- Closes the rear of a robot joint against dust and takes heat from its motor drive.
- Datum: the housing's rear face, z = 0, rearward positive. The housing is 95 outside with a bore of 82.
- Four M2.5 threads lie on Ø88, at 45 degrees from the top. A 3 mm pin at the top of that circle stands out 3.5.
- Board sockets end at z = −0.2 and need about 3 mm free behind them for wires.
- Six transistors, each 5 × 6, stand in an upright row at 6.5 pitch, 27 left of the axis seen from behind. Their tops are at z = −4.4. A soft pad, 3 thick and to be squeezed by 0.7, covers them.
- Dealers open it often with hand tools, and it must fit one way only.
- 400 a year.

The transistors need a solid path to outside air, so the cap is aluminium, 6061-T6. It is turned from a sawn slice and then hollowed on the mill.

A ledge beside the axis comes down to z = −2.1. That leaves 2.3 mm for the 3 mm pad, which is the squeeze asked for. Behind the ledge the metal is 8.6 thick. Elsewhere the hollow goes to z = 4, which gives the wires 4.2 mm behind the sockets and leaves a 2.5 mm wall.

The spigot is 81.8 across, with a groove of 79.7 for a 1.5 mm O-ring. The ring is squeezed by 0.35 in the housing's bore. The pin enters a hole of 3.2 × 4, so the cap goes on one way only. Because the O-ring holds the cap after the screws are out, a 1.2 mm deep notch underneath takes a screwdriver. The screw heads are counterbored.

CAD program (build123d, mm):

```python
"""Rear cap. Here z = 0 is the spigot's front end, 3.9 before the housing's rear face; z runs rearward and x points up.

Names ending in _S are distances behind the joint's front face; CAP_S is the housing's rear face.
"""

import math
from build123d import *

LENGTH = 128
BARREL_D = 95
CAP_S = 121.5
EDGE = 0.3  # lead-in and broken edge
CLEAR = {2: 2.4, 2.5: 2.9, 3: 3.4}
COUNTERBORE = {2.5: (5, 2.8), 3: (6, 3.3)}  # diameter, depth
BAY_D = 82
BRAKE_S = 81
CAP_PCD, CAP_N, CAP_FRONT_S, CAP_ID, CAP_WALL = 88, 4, 117.6, 77, 2.5
CAP_GROOVE_D, CAP_GROOVE_W, CAP_GROOVE_Z, CAP_PLAY = 79.7, 2, 1, 0.2
CAP_KEY_HOLE = (3.2, 4)
PRY_R, PRY_W, PRY_L, PRY_T = 47, 6, 4, 1.2  # notch underneath, for a screwdriver
LEDGE_Y, LEDGE_R = 23, 4  # the ledge that takes the MOSFETs' heat
PAD_T = 3
PAD_SQUEEZE = 0.7
BOARD_T = 1.6
POST_L = 20
SHIM_T = 0.3
BOARD_GAP = 5
ENCODER_S = BRAKE_S + SHIM_T + POST_L
CONTROL_S = ENCODER_S + BOARD_T + BOARD_GAP
POWER_S = CONTROL_S + BOARD_T + BOARD_GAP
SOCKETS_S = POWER_S + BOARD_T  # all sockets lie on the power board's rear face, open to the hand while the cap is off
MOSFET = (5, 6, 1)
LEDGE_S = SOCKETS_S + MOSFET[2] + PAD_T - PAD_SQUEEZE
UP = (Align.CENTER, Align.CENTER, Align.MIN)


def circle_of(pcd, count, start=0):
    """Points evenly spaced on a circle."""
    turns = [math.radians(start + 360 * k / count) for k in range(count)]
    return [(pcd / 2 * math.cos(t), pcd / 2 * math.sin(t)) for t in turns]


CAP_HOLES = circle_of(CAP_PCD, CAP_N, 45)
CAP_KEY = (CAP_PCD / 2, 0)


def section(outside, inside=()):
    """The half section of a turned piece, in the XZ plane."""
    corners = [*outside, *(inside[::-1] or [(0, outside[-1][1]), (0, outside[0][1])])]
    with BuildSketch(Plane.XZ) as half:
        with BuildLine():
            Polyline([(c[0] / 2, c[1]) for c in corners], close=True)
        make_face()
        for d, z, size in (c for c in corners if len(c) == 3):
            chamfer(half.vertices().sort_by_distance((d / 2, z))[0], size)
    return half.sketch


CAP_SPIGOT, CAP_T, LEDGE_Z = CAP_S - CAP_FRONT_S, LENGTH - CAP_FRONT_S, LEDGE_S - CAP_FRONT_S
CAP_OUTSIDE = [(BAY_D - CAP_PLAY, 0, EDGE), (BAY_D - CAP_PLAY, CAP_SPIGOT), (BARREL_D, CAP_SPIGOT, EDGE), (BARREL_D, CAP_T, 0.8)]


def hollow_outline():
    """The cap's hollow beside the ledge."""
    with BuildSketch() as outline:
        Circle(CAP_ID / 2)
        with Locations((0, LEDGE_Y)):
            Rectangle(CAP_ID, CAP_ID, align=(Align.CENTER, Align.MIN), mode=Mode.SUBTRACT)
        fillet(outline.vertices().group_by(Axis.Y)[-1], LEDGE_R)
    return outline.sketch


def band(outside, bore, z, width):
    """The half section of a plain ring."""
    return section([(outside, z), (outside, z + width)], [(bore, z), (bore, z + width)])


with BuildPart() as cap:
    revolve(section(CAP_OUTSIDE), Axis.Z)
    revolve(band(BAY_D, CAP_GROOVE_D, CAP_GROOVE_Z, CAP_GROOVE_W), Axis.Z, mode=Mode.SUBTRACT)  # O-ring groove
    Cylinder(CAP_ID / 2, LEDGE_Z, align=UP, mode=Mode.SUBTRACT)
    extrude(hollow_outline(), CAP_T - CAP_WALL, mode=Mode.SUBTRACT)
    with BuildSketch(Plane.XY.offset(CAP_SPIGOT)), Locations((-PRY_R, 0)):
        SlotCenterToCenter(PRY_L, PRY_W, rotation=90)
    extrude(amount=PRY_T, mode=Mode.SUBTRACT)
    with Locations((*CAP_KEY, CAP_SPIGOT)):
        Cylinder(CAP_KEY_HOLE[0] / 2, CAP_KEY_HOLE[1], align=UP, mode=Mode.SUBTRACT)
    with Locations((0, 0, CAP_T)), Locations(*CAP_HOLES):
        CounterBoreHole(CLEAR[2.5] / 2, COUNTERBORE[2.5][0] / 2, COUNTERBORE[2.5][1])

result = cap.part
```
